- Planet gear in the slow stage of a robot joint's reducer, between a sun and a fixed ring.
- Gear data: module 1, 20°. Sun 32 teeth, shift +0.4, centre distance 36. Ring 112 teeth, shift -0.4, tips at 109.6 across.
- Datum: the carrier's face. The next moving part begins at 14.9.
- Drawn-cup needle bearing, 16 outside and 8 long, from 3.5 to 11.5, pressed into this gear.
- The carrier's boss, 19 across, reaches to 2.2, with an 18 washer on it to 3.4. The pin's head, 18 across, fills 11.6 to 13.1.
- Peak load: 2.1 kN at each mesh, 4.2 kN on the bearing, reversing.
- About 0.07 of play per mesh.
- 274 rpm on its pin, in grease. 1,200 a year.

Centre distance and ring settle the teeth: 40, with a shift of -0.4 to match the sun's +0.4. Each tooth is 0.035 thin, half the play of a mesh.

I use nearly all the width, 14 of 14.9. The load is then 2,083 / 14 = 149 N per mm, and with a form factor near 2.9 the root sees about 430 MPa. Teeth that also bend both ways need a hard case on a tough core, so the blank is turned from 16MnCr5, hobbed and case-hardened.

Recesses 31 across and 3 deep on both sides take in the carrier's boss, the washer and the pin's head. They leave 2.85 of rim under the roots and a web of 8, as long as the needle cup. The cup's seat is ground to 15.98 after hardening for a press fit. Eight 4 mm holes through the web take out about 6 g.

The part in FreeCAD (millimetres):

```python
"""Second planet. Height 0 is its lower face, 0.5 above the carrier's face."""

import math
import FreeCAD as App
import Part
from FreeCAD import Vector

PRESS = 0.02
EDGE = 0.3
LEAD = 0.5  # bevel left in the recesses' inner corners


def around(diameter, angles):
    """Points on a circle about the axis."""
    return [Vector(diameter / 2 * math.cos(math.radians(a)), diameter / 2 * math.sin(math.radians(a)), 0) for a in angles]


def spaced(count):
    return [360 / count * k for k in range(count)]


NEEDLE = (12, 16, 8)
MODULE, PRESSURE_ANGLE = 1, 20
PLANET_TEETH = 40
SHIFT = 0.4  # plus on the sun, minus on planets and ring
BACKLASH = 0.035  # off each gear's teeth: 8 arcmin at the output, and 12 with the play of the planets' bearings
PLANET_TIP_D = MODULE * (PLANET_TEETH + 2 - 2 * SHIFT)
SECOND_FACE = 14
PLANET_RECESS_D, PLANET_RECESS = 31, (SECOND_FACE - NEEDLE[2]) / 2
PLANET_HOLES, PLANET_HOLE_D = around(25.5, spaced(8)), 4
NEEDLE_SEAT_D = NEEDLE[1] - PRESS
SECOND_PLANET = [
    (PLANET_RECESS_D, 0), (PLANET_TIP_D, 0, EDGE), (PLANET_TIP_D, SECOND_FACE, EDGE), (PLANET_RECESS_D, SECOND_FACE),
    (PLANET_RECESS_D, SECOND_FACE - PLANET_RECESS, LEAD), (NEEDLE_SEAT_D, SECOND_FACE - PLANET_RECESS, EDGE),
    (NEEDLE_SEAT_D, PLANET_RECESS, EDGE), (PLANET_RECESS_D, PLANET_RECESS, LEAD)]


def corners(profile):
    """A profile's corners in the XZ plane, with its chamfers cut."""
    points, out = [Vector(p[0] / 2, 0, p[1]) for p in profile], []
    for k, corner in enumerate(profile):
        here, beside = points[k], (points[k - 1], points[(k + 1) % len(points)])
        out += [here + (p - here).normalize() * corner[2] for p in beside] if len(corner) > 2 else [here]
    return out


def half_section(profile):
    points = corners(profile)
    return Part.Face(Part.makePolygon(points + points[:1]))


def flank(teeth, shift, thinning, root_d, tip_d):
    """An involute flank from root to tip, as (radius, degrees from the tooth's middle)."""
    pressure = math.radians(PRESSURE_ANGLE)
    base = MODULE * teeth / 2 * math.cos(pressure)
    half = (math.pi / 2 + 2 * shift * math.tan(pressure) - thinning / MODULE) / teeth + math.tan(pressure) - pressure
    first, last = (math.sqrt(max((d / 2 / base) ** 2 - 1, 0)) for d in (root_d, tip_d))
    rolls = [first + (last - first) * k / 4 for k in range(5)]
    return [(base * math.hypot(1, t), math.degrees(half - t + math.atan(t))) for t in rolls]


def curve(points):
    spline = Part.BSplineCurve()
    spline.interpolate(points)
    return spline


def gear_outline(teeth, shift, thinning, root_d, tip_d):
    """External teeth, with radial lines from the root circle to the involutes."""
    side = flank(teeth, shift, thinning, root_d, tip_d)
    edges = []
    for middle in spaced(teeth):
        rising, falling = ([around(2 * r, [middle + way * a])[0] for r, a in side] for way in (-1, 1))
        roots = around(root_d, [middle + a for a in (-side[0][1], side[0][1], 180 / teeth, 360 / teeth - side[0][1])])
        tip = around(tip_d, [middle])[0]
        edges += [Part.LineSegment(roots[0], rising[0]), curve(rising), Part.Arc(rising[-1], tip, falling[-1]),
                  curve(falling[::-1]), Part.LineSegment(falling[0], roots[1]), Part.Arc(*roots[1:])]
    return Part.Face(Part.Wire([e.toShape() for e in edges]))


def hob_teeth(blank, teeth, shift, length):
    """Cuts the tooth gaps into a turned blank."""
    outline = gear_outline(teeth, shift, BACKLASH, MODULE * (teeth - 2.5 + 2 * shift), MODULE * (teeth + 2.2 + 2 * shift))
    return blank.common(outline.extrude(Vector(0, 0, length)))


planet = half_section(SECOND_PLANET).revolve(Vector(0, 0, 0), Vector(0, 0, 1), 360)
planet.rotate(Vector(0, 0, 0), Vector(0, 0, 1), 180 / PLANET_TEETH)  # puts the seam in a tooth gap
planet = planet.cut([Part.makeCylinder(PLANET_HOLE_D / 2, SECOND_FACE, p) for p in PLANET_HOLES])
planet = hob_teeth(planet, PLANET_TEETH, -SHIFT, SECOND_FACE)

result = planet
Part.show(result)
```
